Needed: the link between a drone's plastic tail leg and the printed seat inside its tail cone. Distances are along the leg's axis, measured down from the seat's face.

- The seat has a 10.3 mm hole, 15 mm deep, above a flat face about 16 mm across. This joint is permanent.
- The part passes through a 19.5 mm clearance hole in seat and shell, which limits its diameter.
- The leg's top is a 13.7 mm shank. It starts at an 18 mm shoulder, 28 mm below the face, and reaches up 17 mm. It is never taken off.
- The leg leans 29 degrees from vertical. Its rubber tip is centred 137 mm below the face and takes 35 N straight up in a 3 g landing.
- Used outdoors on wet ground; 150 a year.

All the interfaces are round and share one axis, so this is a lathe part, turned from 6061-T6 in two chuckings and anodised against wet ground.

The upper end is a 10 mm peg, 14 mm long, which leaves 1 mm for glue at the bottom of the seat's hole. The body below it is 19 mm across, which leaves 0.25 mm for glue all round in the 19.5 mm hole. Its shoulder rests on the seat's face, so landing thrust goes into the face and not into the glue.

The lower end is a cup with a 14 mm bore, 18 mm deep. That gives the leg's shank 0.15 mm of glue all round, and the rim, 28 mm below the face, meets the leg's shoulder. The cup's wall is 2.5 mm.

The peg's root is the weakest section. The tip's 35 N acts 66 mm to the side of it, so 2.3 N m bends a 10 mm round: 24 MPa, far below the alloy's yield.

CAD program (build123d, mm):

```python
"""Tail leg socket. z points up along the leg's axis; the seat's face is at z = 8."""

from build123d import *

TAIL_SOCKET_D = 19


def tail_leg_socket_outline():
    r = TAIL_SOCKET_D / 2
    return [(0, -2), (7, -2), (7, -19.5), (7.5, -20), (r - 0.5, -20), (r, -19.5), (r, 7.5), (r - 0.5, 8), (5, 8), (5, 21.5), (4.5, 22), (0, 22)]


outline = tail_leg_socket_outline()

with BuildPart() as piece:
    with BuildSketch(Plane.XZ):
        Polygon(*outline, align=None)
    revolve(axis=Axis.Z)

result = piece.part
```
